Under an unmanned helicopter hangs a payload carrier: two upright side plates with a floor between them. This part ties the plates together. Measure from the carrier's centreline.

- The plates are 2 mm thick, with inner faces at 50 mm on each side. Each has a 4.5 mm hole on the part's axis.
- In three of the seven positions a 2 mm floor is fixed underneath. Its upper face is 4 mm below that axis, and its 3.4 mm holes are 30 mm to each side.
- In the other four positions, the screws that hold the landing legs' brackets also end in this part. In a hard landing each lower screw pulls outward with about 750 N, on both sides at once.
- One part must serve all seven positions.
- Outdoor use; 700 a year.

The part is a spacer that also works as a tie. Both legs pull outward together, so a straight bar between the plates lets the two pulls meet inside it.

I saw it from 8 mm square 6061 bar, 100 mm long. Half of 8 mm puts the floor 4 mm below the axis, as asked, and the flat underside seats it. Each end has an M4 thread, 11 mm deep, with 2 mm of wall at the thinnest place.

Two M3 holes are tapped right through, 30 mm from the middle, for the floor. They make the weakest section: 8 x 8 less 3 x 8 leaves 40 mm², so 750 N gives 19 MPa. The end holes stop about 4 mm short of them.

The four bars without a floor don't need the M3 holes, but one drilling jig and one part number for 700 pieces are worth more than the saved drilling.

The part in build123d (millimetres):

```python
"""Carrier bar."""

from collections import namedtuple
from build123d import *

HALF_W, SHEET = 48, 2                       # half the room between the helicopter's own frame plates; their sheet. The carrier's plates lie against their outsides
DOWN = (0, 0, -1)
SIDES = (-1, 1)                             # right, left
PITCH = {2.5: 0.45, 3: 0.5, 4: 0.7, 5: 0.8, 6: 1, 10: 1.5, 12: 1.5}
BAR = 8
BAR_HOLE_Y = 30
Drilling = namedtuple("Drilling", "at along d depth how blind")


def tapped(points, along, d, depth, blind=True):
    return [Drilling(Vector(p), Vector(along), d, depth, "tap", blind) for p in points]


def drill(holes):
    """Cuts holes in the part under way. A blind hole ends in the drill's point."""
    for h in holes:
        outline = [(0, 0), (h.d / 2, 0), (h.d / 2, h.depth), (0, h.depth)]
        if h.blind and h.how == "tap":
            core, deep = (h.d - PITCH[h.d]) / 2, h.depth + 3 * PITCH[h.d]
            outline[3:] = [(core, h.depth), (core, deep), (0, deep + 0.6 * core)]
        elif h.blind and h.how == "ream":
            core = (h.d - 0.2) / 2
            outline[2:] = [(h.d / 2, h.depth + 0.5), (core, h.depth + 0.5), (core, h.depth + 1.2), (0, h.depth + 1.2 + 0.6 * core)]
        elif h.blind:
            outline[3] = (0, h.depth + 0.3 * h.d)
        elif h.how == "sink":
            outline[1:2] = [(h.d, 0), (h.d / 2, h.d / 2)]
        revolve(Plane(h.at, z_dir=h.along).location * half_section(outline), Axis(h.at, h.along), mode=Mode.SUBTRACT)


def outline(points, radius=0, plane=Plane.XY):
    """A polygon, all its corners rounded."""
    if sum(a[0] * b[1] - a[1] * b[0] for a, b in zip(points, [*points[1:], points[0]])) < 0:
        points = points[::-1]
    with BuildSketch(plane) as sketch:
        Polygon(*points, align=None)
        if radius:
            fillet(sketch.vertices(), radius)
    return sketch.sketch


def half_section(points):
    return outline(points, plane=Plane.XZ)


def grid(xs, ys, *z):
    return [(x, y, *z) for x in xs for y in ys]


def bar_holes(half):
    ends = [h for side in SIDES for h in tapped([(0, side * half, 0)], (0, -side, 0), 4, 11)]
    return ends + tapped(grid([0], (-BAR_HOLE_Y, BAR_HOLE_Y), BAR / 2), DOWN, 3, BAR, blind=False)


half = HALF_W + SHEET

with BuildPart() as bar:
    Box(BAR, 2 * half, BAR)
    drill(bar_holes(half))

result = bar.part
```
